A figure's two waist drives stand side by side on this part, one a year. Datum is the spine's axis, at the top of the post below; x runs backward.

The post is 96 mm across, with M5 screws at x ±32, y ±11. The waist axes are at y ±70. Each drive's two legs stand 14 mm up, 63 mm from its axis and 48 degrees to each side of x, on M4 threads.

The motors hang below, 88 mm behind the waist axes, on 98 mm flanges with four 3 mm screws on an 86 mm circle, at 45 degrees to x. The heads of each motor's four M4 screws stand 4 mm up from its flange, on a 40 mm circle that starts on x. They slide 1 mm each way along x to tension the belt, and a key must reach them from above. Over each shaft a circuit board needs support 48 mm up, at ±18 mm both ways. A belt runs under it, 32 to 42 mm up.

A plate in front, at x -56, brings M4 screws at y ±30 and ±88, 7 mm up. A bow loads the part with 40 N m.

Everything lands on one level, so the deck is a 14 mm plate with a round lobe of 53 mm radius under each drive and motor, 197 x 246 mm in all. Most of it is hollowed from above to a 3 mm floor, with pillars left where screws pass.

Four posts rise over each motor to carry the board. They taper from 11 mm to 6 mm before they reach the belt. The two nearer the waist axis stand inside the belt's loop, where a round post would leave only 0.2 mm to its teeth, and a quivering belt would rub on it. So each of these has a flat on the side toward the belt, 2 mm from the post's axis and from 31 to 43 mm up, which leaves 1.2 mm. Beside the lower end of the board screw's hole, the flat leaves 1 mm of wall. Posts that thin and tall would snap between filament layers, which is one reason for sintered PA12. The other is that the hollows and posts need no supports.

In a bow the post's screws take 40/0.064 = 625 N per pair. Their heads are sunk 5 mm into 18 mm pillars. Threaded inserts in the front edge take the plate there, which helps to carry the bow. Each outer edge has a notch.

The part in FreeCAD (millimetres):

```python
"""Deck. The top of the post below, the brief's datum, is at z = 128 here."""

import math
import FreeCAD as App
import Part
from FreeCAD import Vector

COLUMN = 70  # spine to each waist axis
CLEAR = {2: 2.4, 2.5: 2.9, 3: 3.4, 4: 4.5, 5: 5.5, 6: 6.6, 8: 9}
HEAD = {2: 3.8, 2.5: 4.5, 3: 5.5, 4: 7, 5: 8.5, 6: 10, 8: 13}
PILOT = {2: 1.6, 2.5: 2, 3: 2.4}  # for thread-forming screws
INSERT_LENGTH = 8  # an insert is drawn at the size of its hole, without the knurl that melts into the wall
WALL = 3  # of hollow nylon pieces


def circle(count, d, start=0, centre=(0, 0)):
    """Points spread evenly on a circle of diameter d."""
    return arc([start + k * 360 / count for k in range(count)], d / 2, centre)


def arc(angles, r, centre=(0, 0)):
    return [(centre[0] + r * math.cos(math.radians(a)), centre[1] + r * math.sin(math.radians(a))) for a in angles]


def grid(xs, ys):
    return [(x, y) for x in xs for y in ys]


CENTRE = [(0, 0)]
BELTS = {  # pinion teeth, pulley teeth, centre distance, width
    "hip": (16, 104, 80, 9), "knee": (28, 82, 88, 9), "waist": (28, 106, 88, 9), "shoulder": (18, 94, 113, 9),
    "elbow": (18, 54, 132, 9), "wrist": (14, 43, 126, 6)}
MOTOR_SCREWS = circle(4, 40)
DRIVER_HOLES = grid((-18, 18), (-18, 18))
POST_D, POST_SCREWS = 96, grid((-32, 32), (-11, 11))
DECK_Z, DECK_FRONT, DECK_LOBE = (128, 142), -56, 53
WAIST_FLANGE_SCREWS = circle(4, 86, 45)
WAIST_LEGS = arc((-48, 48), 63)
WAIST_DRIVER_Z = 176
TIE_DECK_SCREWS = grid((-88, -30, 30, 88), (135,))


def oblong(x0, x1, y0, y1, z0, z1, radius=0):
    """A block with its upright edges rounded."""
    block = Part.makeBox(x1 - x0, y1 - y0, z1 - z0, Vector(x0, y0, z0))
    if radius:
        upright = [e for e in block.Edges if abs(e.CenterOfMass.z - (z0 + z1) / 2) < 0.01]
        block = block.makeFillet(radius, upright)
    return block


def disc(d, z0, z1, at=CENTRE):
    return [Part.makeCylinder(d / 2, abs(z1 - z0), Vector(x, y, min(z0, z1))) for x, y in at]


def turned(profile, at=CENTRE):
    """A profile of (radius, z), revolved."""
    points = [Vector(r, 0, z) for r, z in profile]
    face = Part.Face(Part.makePolygon(points + points[:1]))
    body = face.revolve(Vector(0, 0, 0), Vector(0, 0, 1), 360)
    return [body.translated(Vector(x, y, 0)) for x, y in at]


def screw_holes(size, top, head, bottom, at):
    """Clearance holes from the head's seat to the bottom, counterbored from the top."""
    return disc(CLEAR[size], head, bottom, at) + disc(HEAD[size] + 0.8, top, head, at)


def insert_holes(size, face, at, depth=12):
    """Seats for heat-set inserts, with room for the screw's tip behind them."""
    tools = []
    for y, z in at:
        tools.append(Part.makeCylinder((size + 1) / 2, INSERT_LENGTH, Vector(face, y, z), Vector(1, 0, 0)))
        tools.append(Part.makeCylinder((size + 0.4) / 2, depth - INSERT_LENGTH,
                                       Vector(face + INSERT_LENGTH, y, z), Vector(1, 0, 0)))
    return tools


def pilots(size, face, end, at):
    return disc(PILOT[size], face, end, at)


def shifted(points, x, y=0):
    return [(u + x, v + y) for u, v in points]


motor, half = BELTS["waist"][2], COLUMN + DECK_LOBE
(low, high), floor = DECK_Z, DECK_Z[0] + WALL
inner = COLUMN - DECK_LOBE
corner = 3
bulge = corner * (1 - math.sqrt(0.5))


def at_low(x, y):
    return Vector(x, y, low)


# Plate with a round lobe under each motor
outline = [
    Part.LineSegment(at_low(DECK_FRONT, half - corner), at_low(DECK_FRONT, corner - half)),
    Part.Arc(at_low(DECK_FRONT, corner - half), at_low(DECK_FRONT + bulge, bulge - half),
             at_low(DECK_FRONT + corner, -half)),
    Part.LineSegment(at_low(DECK_FRONT + corner, -half), at_low(motor, -half)),
    Part.Arc(at_low(motor, -half), at_low(motor + DECK_LOBE, -COLUMN), at_low(motor, -inner)),
    Part.LineSegment(at_low(motor, -inner), at_low(motor - 20, -inner)),
    Part.LineSegment(at_low(motor - 20, -inner), at_low(motor - 20, inner)),
    Part.LineSegment(at_low(motor - 20, inner), at_low(motor, inner)),
    Part.Arc(at_low(motor, inner), at_low(motor + DECK_LOBE, COLUMN), at_low(motor, half)),
    Part.LineSegment(at_low(motor, half), at_low(DECK_FRONT + corner, half)),
    Part.Arc(at_low(DECK_FRONT + corner, half), at_low(DECK_FRONT + bulge, half - bulge),
             at_low(DECK_FRONT, half - corner)),
]
deck = Part.Face(Part.Wire([g.toShape() for g in outline])).extrude(Vector(0, 0, high - low))
deck = deck.makeChamfer(1.5, [e for e in deck.Edges if e.CenterOfMass.z < low + 0.01])

pockets, bosses, holes = [], [], []
for side in (-1, 1):
    y = side * COLUMN
    edge, middle = side * half, side * (COLUMN + 6)
    pockets.append(oblong(-18, 16, edge - 18, edge + 18, low, high, 3))
    pockets.append(oblong(-43, 33, middle - 25, middle + 25, floor, high, 6))  # hollow above
    pockets += disc(2 * DECK_LOBE - 8, floor, high, [(motor, y)])
    holes += disc(20, low, high, [(motor, y)])
    holes += disc(HEAD[4] + 5, low, high, shifted(MOTOR_SCREWS, motor, y))
    bosses += disc(8, floor, high, shifted(WAIST_FLANGE_SCREWS, motor, y))
    bosses += turned([(0, floor), (5.5, floor), (5.5, high), (3, high + 17), (3, WAIST_DRIVER_Z), (0, WAIST_DRIVER_Z)],
                     shifted(DRIVER_HOLES, motor, y))
    for u, v in DRIVER_HOLES[:2]:  # flats toward the belt, whose straight runs lean 25 degrees from x
        flat = oblong(2, 4, -4, 4, low + 31, low + 43)
        flat.Placement = App.Placement(Vector(motor + u, y + v, 0),
                                       App.Rotation(Vector(0, 0, 1), math.copysign(65, v))) * flat.Placement
        holes.append(flat)
    holes += pilots(2.5, WAIST_DRIVER_Z, WAIST_DRIVER_Z - 8, shifted(DRIVER_HOLES, motor, y))
    holes += pilots(3, low, low + 11, shifted(WAIST_FLANGE_SCREWS, motor, y))
    holes += screw_holes(4, low, low + 6, high, shifted(WAIST_LEGS, 0, y))
pockets += disc(POST_D - 12, floor, high)
bosses += disc(18, floor, high, POST_SCREWS)
holes += screw_holes(5, high, high - 5, low, POST_SCREWS)
holes += insert_holes(4, DECK_FRONT, TIE_DECK_SCREWS)
holes += disc(24, low, high)

deck = deck.cut(pockets)
deck = deck.fuse(bosses).removeSplitter()
deck = deck.cut(holes).removeSplitter()

result = deck
Part.show(result)
```
